Each fluke of a small folding anchor swings on one of these hinge pins.

- The pin passes through a fork and a lug. The fork is 16 mm across its outer faces, with a central slot 8 mm wide; the lug in the slot is 6.5 mm thick at the pin.
- The holes will be drilled to suit the pin, up to 9 mm, and the fork's mouths can be countersunk up to 12 mm.
- When one fluke hooks a rock, the lug pulls on the pin with 4.2 kN.
- The fluke swings 71° by hand and must stay free.
- Nothing may stand out from the fork to catch weed or scratch a hull, and the pin must never come out.
- It works in salt water and sand, and is not serviced.
- 80,000 are needed a year.

Bending decides the diameter, because the lug pulls midway between the two cheeks. Taking each cheek's support at its middle and the pull as spread over the lug, the moment is 2.1 kN × 4.4 mm = 9.2 Nm. That is about 430 MPa in a 6 mm pin, too much for soft steel, but 180 MPa in an 8 mm one. Double shear adds only 42 MPa.

A split pin or a nut would stand out and could be lost, so this is a solid rivet with a head at each end. Both heads are 90° countersunk, 11 mm across and 1.5 mm deep, and finish flush at 16 mm overall. That leaves 2.5 mm of straight pin in each 4 mm cheek.

It is cold headed from C10C wire, which is soft enough to spread in an orbital riveter, and zinc coated. A shim in the fork during riveting keeps the hinge free.

CAD program (CadQuery, mm):

```python
"""Pivot rivet."""

import cadquery as cq

ROOT_W = 16
PIVOT_RIVET = (8, 8.5, 11)  # its holes have room for the zinc
grip = ROOT_W
d = PIVOT_RIVET[0]
sink_d = PIVOT_RIVET[2]

head = [(d / 2, (grip - sink_d + d) / 2), (sink_d / 2, grip / 2), (0, grip / 2)]
rivet = (
    cq.Workplane("XZ")
    .polyline([(r, -z) for r, z in reversed(head)] + head)
    .close()
    .revolve(360, (0, 0, 0), (0, 1, 0))
)

result = rivet
```
